Upper shell of an underwater scooter's thruster pod. x right, y forward from the outlet, z up from the shaft.

- Bulkhead closes the rear at y 106.5, 130 wide. Screws: along y at x ±51.5, z 36; upward at x ±50, y 120, z 24.
- Battery cover meets it at z 10, with a lip 2.5 high. On each side the lip has a notch at y 134, 8.2 long at its foot, for a key of the shell that places the cover lengthwise.
- Mount block: 152 × 38, round-ended, centred at y 217, base at z 38; screws at x ±9.5, y 192 and x ±7.5, y 280.
- Battery: 84 × 52 at y 165, narrowing by 0.52° a side toward both ends; on the axis, y 152 to 287; slides 15 forward, then drops.
- Latch slider: 3 thick from z 30, moves 6 forward, guided at x ±30, y 166 and 261. Spring: 18 long from x 48, y 179. Knob, 9 × 4.4, leaves at right, y 171.5, z 24.5.
- Window: 15 × 7 at x −45, y 185; under it a 3 mm lamp at y 189.
- Six 0.8 mm leads pass x −31, y 142, z 21; anchor them. Two go on to the lamp, and four along the left side to an aerial in the bow at x 0, y 330.
- Width limit 135.
- Thrust 70 N; floods; 3,000 yearly.

Since the shell floods, it bears no water pressure, only knocks and the 70 N that the mount block pushes into its well. A 3.5 mm wall in PC-ABS does that, and 3,000 a year pay for a mould with slides.

The mould parts at z 10. The sides lean in by 2.5 mm over the first 18, so the shell draws freely. One slide forms the rear edge with its two screw pilots, another the recess and slot of the knob.

Everything inside hangs from the deck, open to the core. Two pairs of ribs at x ±15 guide the battery from above, and cheeks guide its sides. The latch's four bosses are stepped: washers clamp on the bosses and leave the slider 0.1 mm below and 0.2 above, so tight screws can't jam it. A cross wall with two side ribs holds the spring's far end. The bulkhead's lower screw bosses have braces against a blow from behind. A slotted rib anchors the leads.

CAD program (build123d, mm):

```python
"""Hull."""

import functools
import math
from build123d import *

POD_LENGTH = 355
SIDES = (1, -1)
Y = Vector(0, 1, 0)
Z = Vector(0, 0, 1)
DRAFT = 0.6
PILOT, CLEAR, BOSS = 2.3, 3.2, 6.4  # for 2.9 tapping screws
WALL, HULL_REAR, SEAM_Z = 3.5, 106.5, 10
HULL_PLAN = [(95, 64.5), (150, 66.5), (190, 66.5), (230, 64.5), (270, 59.5), (295, 53.5), (315, 46), (332, 36), (343, 26.5), (351, 14.5)]  # y, half width
HULL_SIDE = [(SEAM_Z, 0, 0), (28, 2.5, 0.7), (47, 9, 3.5)]  # z, lean of the sides, lean of the bow
DECK = [(90, 43.7), (180, 45), (260, 43.6), (310, 40.8), (340, 37.3), (362, 33.5)]  # y, crown
KEEL = -68  # all of the battery cover lies above this
COVER_SIDE = [(SEAM_Z, 0, 0), (-18, 7, 6), (KEEL, 34, 20)]
BELLY = [(105, -41, 7.5), (150, -58, 16), (200, -65.5, 22), (255, -66, 24), (310, -61, 24), (362, -39, 24)]  # y, keel, its rise at 75 from the middle: deep, to hold a foam float
BELLY_THINNING = 0.8  # below its rim the cover's wall is so much thinner than the hull's, for its foam float backs it
CAMBER, CREASE = 7.5, 4.5  # the deck's fall at 75 from the middle; radius of its edge
LIP_HEIGHT, LIP_INSET = 2.5, 1.6
LIP_KEY_Y = 134
LIP_KEY_LENGTH = 8
WINDOW_AT, WINDOW_SIZE, WINDOW_Z, LAMP_Y, LAMP_Z = (-45, 185), (15, 7), 39.5, 189, 34.5
CORNER_SCREWS = [(s * 51.5, 36) for s in SIDES]
SHELF_SCREWS, SHELF_Z = [(s * 50, 120) for s in SIDES], 24
DIMPLE_AT, DIMPLE_D = (52, 133), 6
RAIL_X, RAILS_Y, CHEEKS_Y, RIB = 15, ((149, 195), (240, 260)), (199, 229), 2.2  # ribs on which the battery slides to its contacts
LEAD_CLIPS, LEAD_Z = [(-53, 205), (-52.5, 238), (-49.5, 283)], 14  # slotted ribs for the aerial's leads
LEAD_ANCHOR = (-31, 142, 21)  # a slotted rib in which all six leads are glued, so that no pull or flexing reaches their seal in the bulkhead
LATCH_TRAVEL = 6
LATCH_Z = 30
LATCH_T = 3
GUIDES, GUIDE_PLAY = [(s * 30, y) for s in SIDES for y in (166, 261)], (0.1, 0.2)  # the latch slider hangs on a washer at each; its play below and above
KNOB_Y = 171.5
KNOB_Z = 24.5
KNOB_SIZE = (9, 4.4)
KNOB_RECESS, KNOB_RECESS_Y, KNOB_RECESS_X, KNOB_RECESS_LEAN = (23, 8.5), 175, 63.5, 9
SPRING_X, SPRING_Y = 48, 179  # nearly in line with the knob, so that the slider doesn't cock
LATCH_SPRING = dict(wire=0.6, outer=6, active_coils=8, free_length=24, fitted_length=18)
SEAT_Y = 217
SEAT_SIZE = (152, 38)
SEAT_Z = (38, 55.5)
WELL_FLOOR = 35
SEAT_SCREWS = [(s * x, y) for s in SIDES for x, y in ((9.5, 192), (7.5, 280))]
PACK_SIZE = (84, 52)
PACK_DRAFT = 0.52
BELT_Y = 165


def slope(degrees):
    return math.tan(math.radians(degrees))


def across(y):
    """The plane square to the shaft at y; its sketch axes are x and z, and its normal points aft."""
    return Plane.XZ.offset(-y)


def peg(at, way, d, length, draft=DRAFT):
    """A boss or core pin that is d across at its root and narrows along its way."""
    plane = Plane(at, z_dir=way)
    return Solid.make_cone(d / 2, d / 2 - length * slope(draft), length, plane) if draft else Solid.make_cylinder(d / 2, length, plane)


def pad(xs, ys, zs, way, draft=DRAFT):
    """A rib or block that narrows along its way."""
    spans, k = [sorted(v) for v in (xs, ys, zs)], [abs(v) for v in way].index(1)
    ends = spans[k][::int(tuple(way)[k])]
    (i, j), wires = [n for n in range(3) if n != k], []
    for level, inset in zip(ends, (0, abs(ends[1] - ends[0]) * slope(draft))):
        corners = [{k: level, i: spans[i][a] + inset * (1 - 2 * a), j: spans[j][b] + inset * (1 - 2 * b)} for a, b in ((0, 0), (1, 0), (1, 1), (0, 1))]
        wires.append(Wire.make_polygon([(c[0], c[1], c[2]) for c in corners]))
    return Solid.make_loft(wires, ruled=True)


def stadium(x, y, size, z0, z1, draft=1.0, grow=0.0):
    """A round-ended block along y that narrows from z0 to z1."""
    with BuildPart() as block:
        for z, g in ((z0, grow), (z1, grow - abs(z1 - z0) * slope(draft))):
            with BuildSketch(Plane.XY.offset(z)), Locations((x, y)):
                SlotOverall(size[0] + 2 * g, size[1] + 2 * g, rotation=90)
        loft(ruled=True)
    return block.part


def hull_plan(z, side, bow):
    """The hull's outline at height z, drawn in at the sides and at the bow."""
    line = Edge.make_spline([Vector(*p) for p in [*((w, y) for y, w in HULL_PLAN), (0, POD_LENGTH), *((-w, y) for y, w in HULL_PLAN[::-1])]])
    points = []
    for k in range(33):
        t = line.tangent_at(k / 32)
        points.append(line.position_at(k / 32) + Vector(-t.Y, t.X, 0) * (side + (bow - side) * t.X ** 2) + Z * z)
    return Wire([Edge.make_spline(points, parameters=list(range(33))), Edge.make_line(points[-1], points[0])])


@functools.cache
def hull_body(up, wall=0.0):
    """The solid of the hull (up = 1) or of the cover (up = -1); with a wall, the room inside it."""
    levels, crown = (HULL_SIDE, [(y, z, CAMBER) for y, z in DECK]) if up > 0 else (COVER_SIDE, BELLY)
    skin = wall - BELLY_THINNING if wall and up < 0 else wall
    if wall:
        levels = [(SEAM_Z - up * WALL, wall - 0.2, wall - 0.1), *[(z, side + skin, bow + skin) for z, side, bow in levels[1:]]]
    sides = Solid.make_loft([hull_plan(*level) for level in levels])
    arches = []
    for y, z, camber in crown:
        top, edge = z - up * skin, z - up * (skin + camber)
        arches.append(Wire([Edge.make_three_point_arc((-75, y, edge), (0, y, top), (75, y, edge)),
                            *Wire.make_polygon([(75, y, edge), (75, y, SEAM_Z - 10 * up), (-75, y, SEAM_Z - 10 * up), (-75, y, edge)], close=False).edges()]))
    with BuildPart() as body:
        add(sides)
        add(Solid.make_loft(arches), mode=Mode.INTERSECT)
        fillet([e for e in body.edges() if e.length > 150 and up * (e.position_at(0.5).Z - SEAM_Z) > 10], CREASE - skin)
        split(bisect_by=across(HULL_REAR - bool(wall)), keep=Keep.BOTTOM)
    return body.part


def hull_lip(inset, height):
    return Solid.make_loft([hull_plan(SEAM_Z, inset, inset), hull_plan(SEAM_Z + height, inset + 0.1, inset + 0.1)], ruled=True)


def lip_keys(play=0.0):
    """Where the hull's wall runs down to the seam, through the cover's lip."""
    half = LIP_KEY_LENGTH / 2 + play
    return [pad((s * 55, s * 72), (LIP_KEY_Y - half, LIP_KEY_Y + half), (SEAM_Z, SEAM_Z + LIP_HEIGHT + 1), Z, -10) for s in SIDES]


def hull_wells():
    """What is sunk into the deck: the seat's well, the window's well and their holes."""
    return [stadium(0, SEAT_Y, SEAT_SIZE, SEAT_Z[0], 50, -1, 0.15), stadium(*WINDOW_AT, WINDOW_SIZE, WINDOW_Z, 50, -1, 0.05),
            peg((WINDOW_AT[0], LAMP_Y, LAMP_Z - 0.5), Z, 3.05, 6, 0), *[peg((x, y, WELL_FLOOR - 0.5), Z, CLEAR, WALL + 1, 0) for x, y in SEAT_SCREWS]]


def knob_slot():
    """The recess in the hull's side, and the slot in which the latch knob travels."""
    y, lean = KNOB_Y - KNOB_SIZE[0] / 2 - 0.3, math.radians(KNOB_RECESS_LEAN)
    with BuildPart() as slot:
        with BuildSketch(Plane.YZ.offset(56)), Locations((y, KNOB_Z)):
            RectangleRounded(KNOB_SIZE[0] + LATCH_TRAVEL + 0.6, KNOB_SIZE[1] + 0.4, 1, align=(Align.MIN, Align.CENTER))
        extrude(amount=12, taper=-1)
        with BuildSketch(Plane((KNOB_RECESS_X, KNOB_RECESS_Y, KNOB_Z), x_dir=Y, z_dir=(math.cos(lean), 0, math.sin(lean)))):
            RectangleRounded(*KNOB_RECESS, 2.5)
        extrude(amount=4.2, taper=-15)
    return slot.part


def deck_dimple():
    crown = DECK[0][1] + 1 - CAMBER * (DIMPLE_AT[0] / 75) ** 2
    return Pos(*DIMPLE_AT, crown + DIMPLE_D * 1.5 - 0.6) * Solid.make_sphere(DIMPLE_D * 1.5).rotate(Axis.X, 90)


def corner_pilots():
    return [peg((x, HULL_REAR, z), Y, PILOT + 0.1, 8) for x, z in CORNER_SCREWS]


def pack_half(y):
    """Half the width and height of the battery case at y."""
    return [v / 2 - abs(y - BELT_Y) * slope(PACK_DRAFT) for v in PACK_SIZE]


roof, spring_seat = 46, SPRING_Y + LATCH_SPRING["fitted_length"]
washer, shoulder = LATCH_Z - GUIDE_PLAY[0], LATCH_Z + LATCH_T + GUIDE_PLAY[1]
with BuildPart() as fittings:
    add(stadium(0, SEAT_Y, SEAT_SIZE, roof, WELL_FLOOR, grow=3.2))
    add(stadium(*WINDOW_AT, WINDOW_SIZE, roof, WINDOW_Z - 2.2, grow=2.2))
    add(peg((WINDOW_AT[0], LAMP_Y, roof), -Z, 6.6, roof - LAMP_Z))
    for x, y in GUIDES:
        add(peg((x, y, roof), -Z, 8.2, roof - shoulder))
        add(peg((x, y, shoulder), -Z, 6, shoulder - washer, 0))
    for x, y in SHELF_SCREWS:
        add(peg((x, y, roof), -Z, BOSS + 0.5, roof - SHELF_Z))
        add(pad((x - 1.1, x + 1.1), (y - 9, y + 16), (SHELF_Z + 0.5, roof), -Z))  # braces the boss against a knock from behind
    for x, z in CORNER_SCREWS:
        add(pad((x - 3.2, x + 3.2), (HULL_REAR - 1, HULL_REAR + 9.5), (z - 3.2, roof), -Z))
    for s in SIDES:
        for ys in RAILS_Y:
            add(pad((s * RAIL_X - RIB / 2, s * RAIL_X + RIB / 2), ys, (pack_half(max(ys[0], BELT_Y))[1] + 0.05, WELL_FLOOR + 6), -Z))
        w = pack_half(CHEEKS_Y[0])[0]
        add(pad((s * w, s * (w + RIB + 0.3)), CHEEKS_Y, (SEAM_Z + 0.5, roof), -Z, 0.52))
        add(pad((SPRING_X + s * 3.3, SPRING_X + s * 5.1), (spring_seat - 5, spring_seat + 1), (LATCH_Z - 2, roof), -Z))
    add(pad((SPRING_X - 6, SPRING_X + 6), (spring_seat - 0.15, spring_seat + RIB), (LATCH_Z - 2.5, roof), -Z))
    for x, y in LEAD_CLIPS:
        add(pad((x - 12, x + 3), (y - RIB / 2, y + RIB / 2), (SEAM_Z + LIP_HEIGHT + 0.5, roof), -Z, 0.52))
        add(pad((x - 0.7, x + 0.7), (y - 2, y + 2), (SEAM_Z, LEAD_Z + 4), Z), mode=Mode.SUBTRACT)
    x, y, z = LEAD_ANCHOR
    add(pad((x - 1.3, x + 1.3), (y - 3.2, y + 3.2), (z - 3.5, roof), -Z))
    add(pad((x - 2, x + 2), (y - 0.7, y + 0.7), (z - 4, z + 3.3), Z), mode=Mode.SUBTRACT)
    add(hull_body(1, WALL / 2), mode=Mode.INTERSECT)
with BuildPart() as hull:
    add(hull_body(1))
    add(hull_body(1, WALL), mode=Mode.SUBTRACT)
    add(hull_lip(LIP_INSET - 0.15, LIP_HEIGHT + 0.2) - lip_keys(), mode=Mode.SUBTRACT)
    add(fittings.part)
    split(bisect_by=across(HULL_REAR), keep=Keep.BOTTOM)
    add([*hull_wells(), knob_slot(), deck_dimple(), *corner_pilots()], mode=Mode.SUBTRACT)
    add([peg((x, y, washer), Z, PILOT + 0.1, 9.5) for x, y in GUIDES], mode=Mode.SUBTRACT)
    add([peg((x, y, SHELF_Z), Z, PILOT + 0.1, 13) for x, y in SHELF_SCREWS], mode=Mode.SUBTRACT)

result = hull.part
```
